This is the rear body of a servo motor, between its magnet housing and a tachogenerator. From the housing joint: a 28 x 8 mm bearing starts 36 mm behind, with 1.9 mm of spring washer and shim after it; four brush holders (14.85 mm body, 21 mm collar, half-round side key of 2.8 mm) point inward 15.5 mm behind, collars seated at radius 38.5; the tacho ring (58 bore, 66 outside) butts 48.5 mm behind. Magnets 29 mm wide end 4 mm ahead; tacho magnets 33 mm wide end 7.5 mm behind the ring joint. Angles from the top, counterclockwise as seen from the magnet housing: brushes and magnets 45, 135, 225, 315; tacho magnets 0, 180; M4 tie screws 0, 90, 180, 270 at radius 33.5; 4-40 tacho screws 60, 250 at 25.5; a 6 mm wire tube 235 at 24.5; M3 screws 90, 270 at 18; 2 mm dowels 200 at 38.25 and 31. The housing is 72 bore, 81 outside; windings reach radius 27.7. The tacho's armature, 40 mm across, starts 1.5 mm behind the ring joint. The two magnetic circuits must stay apart. Yearly need: 1,000.

Steel would join the two magnetic circuits, so the bell is aluminium 6061-T6, turned from bar and finished on the mill. The front spigot and the bearing seat are cut in one chucking to keep the armature central.

A 59 mm bore clears the windings by 1.8 mm and leaves an 11 mm wall for the brush ports and tie-screw threads. The ports are 15 mm, with flat spot faces for the collars and a half-round keyway that keeps each brush square to the shaft. The bearing seat runs on past the bearing to hold washer and shim.

Both spigots reach 2 mm past the magnets' ends, and I mill saddles 0.2 mm wider than the magnets into them. These set the magnets' angle and depth without a fixture. The rear spigot is 9.5 mm long and thick enough to take the screw threads and the wire hole. The front one is cut away round the tie screws. Outside, the body steps to 78 mm and has a shallow groove.

CAD program (CadQuery, mm):

```python
"""End bell. Its z = 0 is the housing joint, with the housing toward +z; stations (..._Z) count from the motor's mounting face, 67 mm ahead of that joint."""

import math
import cadquery as cq

LEAD_IN = 0.5  # chamfer of bores, spigots and shaft ends
EDGE = 0.3  # broken edges
SPIGOT_PLAY = 0.06  # off the spigot's diameter
FLANGE_T = 11.5
REAR_BEARING_D, REAR_BEARING_WIDTH = 28, 8  # 6001-2Z/C3 on a k5 seat, floating in an H7 bore
WAVE_HIGH = 1.4  # 2.6 high when free, 40 N
SHIM_T = 0.5
BODY_D, HOUSING_L = 81, 55.5
HOUSING_BORE = 72
HOUSING_Z = -FLANGE_T
SPIGOT_BORE = 65
BRUSH_ANGLES = (45, 135, 225, 315)  # the poles lie in line with the brushes
MAGNET_WIDTH, MAGNET_LENGTH = 29, 42
SADDLE_H, SADDLE_PLAY = 2, 0.2  # the bell's two spigots reach so far up the magnets' flanks, and set their angle and depth
TIE_R, TIE_ANGLES = 33.5, (0, 90, 180, 270)  # between the magnets
TIE_D = 4
TIE_RECESS = 8
TIE_THREAD, TIE_DRILLED = 9, 12
DOWEL_D = 2
DOWEL_DEPTH = 5
DOWEL_ANGLE, HOUSING_DOWEL_R, RING_DOWEL_R = 200, 38.25, 31
BELL_Z = HOUSING_Z - HOUSING_L
BELL_L, BELL_STEP, BELL_STEP_D = 48.5, 39.5, 78
GROOVE_AT, GROOVE_W, GROOVE_D = 44.3, 2, 76.5
BELL_BORE, BELL_DEPTH, BELL_NECK = 59, 36, 23
REAR_SEAT_DEPTH = BELL_DEPTH + REAR_BEARING_WIDTH + WAVE_HIGH + SHIM_T
BRUSH_Z, SPOT_D, SPOT_R = -82.5, 21.5, 38.5
PORT_KEY_D = 3
PORT_KEY_DEPTH = 3.5
WIRE_HOLE, WIRE_R, WIRE_ANGLE = 6.1, 24.5, 235
FLOOR_SCREW_D = 3
FLOOR_SCREW_R, EARTH_ANGLE, CLIP_ANGLE = 18, 270, 90  # between the holders
RING_Z = BELL_Z - BELL_L
RING_BORE = 58
TACHO_MAGNET_WIDTH, TACHO_MAGNET_LENGTH = 33, 14
TACHO_BRUSH_ANGLES = (0, 180)
TACHO_SCREW_R, TACHO_SCREW_ANGLES = 25.5, (60, 250)  # unevenly spaced, so that the cap, and with it the signal's sign, goes on one way only
TACHO_SCREW_D, TACHO_SCREW_DRILL = 2.85, 2.25  # 4-40 UNC x 2 inch, a stock length of pan head screws
RIM_BORE, RIM_THREAD, RIM_DRILLED = 41, 10, 12  # the bell's spigot reaches into the ring and takes the screws
CORE_Z = -42
TACHO_CORE_Z = -130
MAGNET_SEAT = CORE_Z - MAGNET_LENGTH / 2 - BELL_Z  # from the bell's joint faces to the magnets' ends
TACHO_MAGNET_SEAT = RING_Z - TACHO_CORE_Z - TACHO_MAGNET_LENGTH / 2
BELL_SPIGOT_H, RIM_H = MAGNET_SEAT + SADDLE_H, TACHO_MAGNET_SEAT + SADDLE_H
BRUSH_HOLDER = 15


def polar(r, angle, z=0):
    return (r * math.cos(math.radians(angle)), r * math.sin(math.radians(angle)), z)


def turned(*corners):
    """A half section revolved about z, from its (diameter, z) corners."""
    return cq.Workplane("XZ").polyline([(d / 2, z) for d, z in corners]).close().revolve(360, (0, 0, 0), (0, 1, 0))


def rims(part, *circles):
    """The circular edges about z at these (diameter, z)."""
    return part.edges("%CIRCLE").filter(lambda e: any(abs(2 * e.radius() - d) < 1e-3 and abs(e.Center().z - z) < 1e-3 for d, z in circles))


def outward(z, angle, r):
    """A workplane on the radius at that angle: its z points away from the shaft, its y along the shaft."""
    return cq.Workplane(cq.Plane(origin=polar(r, angle, z), xDir=polar(1, angle + 90), normal=polar(1, angle)))


def drilled(d, depth, tapped=0, thread=0):
    """The room of a blind hole down from z = 0, with its drill's point; threads are plain."""
    point = d / 2 / math.tan(math.radians(70))
    mouth = [(tapped, 0), (tapped, -thread), (d, -thread)] if tapped else [(d, 0)]
    return turned((0, 0), *mouth, (d, -depth), (0, -depth - point))


BELL_TURN = BRUSH_ANGLES[0]  # the bell's own x runs through the first brush

spigot, boss, back = HOUSING_BORE - SPIGOT_PLAY, RING_BORE - SPIGOT_PLAY, -BELL_L - RIM_H
bell = turned((SPIGOT_BORE, BELL_SPIGOT_H), (spigot, BELL_SPIGOT_H), (spigot, 0), (BODY_D, 0), (BODY_D, -BELL_STEP), (BELL_STEP_D, -BELL_STEP),
              (BELL_STEP_D, -GROOVE_AT), (GROOVE_D, -GROOVE_AT), (GROOVE_D, -GROOVE_AT - GROOVE_W), (BELL_STEP_D, -GROOVE_AT - GROOVE_W),
              (BELL_STEP_D, -BELL_L), (boss, -BELL_L), (boss, back), (RIM_BORE, back), (RIM_BORE, -BELL_L), (BELL_NECK, -BELL_L), (BELL_NECK, -REAR_SEAT_DEPTH),
              (REAR_BEARING_D, -REAR_SEAT_DEPTH), (REAR_BEARING_D, -BELL_DEPTH), (BELL_BORE, -BELL_DEPTH), (BELL_BORE, 0), (SPIGOT_BORE, 0))
bell = rims(bell, (spigot, BELL_SPIGOT_H), (boss, back), (REAR_BEARING_D, -BELL_DEPTH)).chamfer(LEAD_IN)
bell = rims(bell, (BODY_D, -BELL_STEP), (BELL_STEP_D, -GROOVE_AT), (BELL_STEP_D, -GROOVE_AT - GROOVE_W), (BELL_STEP_D, -BELL_L)).chamfer(EDGE)

saddle = cq.Workplane(origin=(0, 0, MAGNET_SEAT)).box(BODY_D, MAGNET_WIDTH + SADDLE_PLAY, SADDLE_H, centered=(True, True, False))
for a in BRUSH_ANGLES[:2]:
    bell = bell.cut(saddle.rotate((0, 0, 0), (0, 0, 1), a - BELL_TURN))  # saddles for the motor's magnets
saddle = cq.Workplane(origin=(0, 0, back)).box(BODY_D, TACHO_MAGNET_WIDTH + SADDLE_PLAY, SADDLE_H, centered=(True, True, False))
bell = bell.cut(saddle.rotate((0, 0, 0), (0, 0, 1), TACHO_BRUSH_ANGLES[0] - BELL_TURN))  # and for the tacho's

tie_recess = cq.Workplane().circle(TIE_RECESS / 2).extrude(BELL_SPIGOT_H)
tie_hole = drilled(3.3, TIE_DRILLED, TIE_D, TIE_THREAD)
for a in TIE_ANGLES:
    place = polar(TIE_R, a - BELL_TURN)
    bell = bell.cut(tie_recess.translate(place))  # the spigot gives way to the screws
    bell = bell.cut(tie_hole.translate(place))

for a in BRUSH_ANGLES:
    port = outward(BRUSH_Z - BELL_Z, a - BELL_TURN, SPOT_R)
    bell = bell.cut(port.circle(SPOT_D / 2).extrude(SPOT_D))
    bell = bell.cut(port.circle(BRUSH_HOLDER / 2).extrude(-BODY_D / 4))
    bell = bell.cut(port.moveTo(-BRUSH_HOLDER / 2, 0).circle(PORT_KEY_D / 2).extrude(-PORT_KEY_DEPTH))  # keyway

dowel_hole = drilled(DOWEL_D, DOWEL_DEPTH)
bell = bell.cut(dowel_hole.translate(polar(HOUSING_DOWEL_R, DOWEL_ANGLE - BELL_TURN)))
bell = bell.cut(dowel_hole.rotate((0, 0, 0), (1, 0, 0), 180).translate(polar(RING_DOWEL_R, DOWEL_ANGLE - BELL_TURN, -BELL_L)))

screw_hole = drilled(TACHO_SCREW_DRILL, RIM_DRILLED, TACHO_SCREW_D, RIM_THREAD).rotate((0, 0, 0), (1, 0, 0), 180)
for a in TACHO_SCREW_ANGLES:
    bell = bell.cut(screw_hole.translate(polar(TACHO_SCREW_R, a - BELL_TURN, back)))

floor_hole = cq.Workplane().circle(FLOOR_SCREW_D / 2).extrude(BELL_DEPTH - BELL_L)
for a in (EARTH_ANGLE, CLIP_ANGLE):
    bell = bell.cut(floor_hole.translate(polar(FLOOR_SCREW_R, a - BELL_TURN, -BELL_DEPTH)))  # tapped for the earth tag and the jumpers' clip

wire_hole = cq.Workplane().circle(WIRE_HOLE / 2).extrude(-BELL_L)
bell = bell.cut(wire_hole.translate(polar(WIRE_R, WIRE_ANGLE - BELL_TURN, -BELL_DEPTH)))  # way for the armature wires

result = bell
```
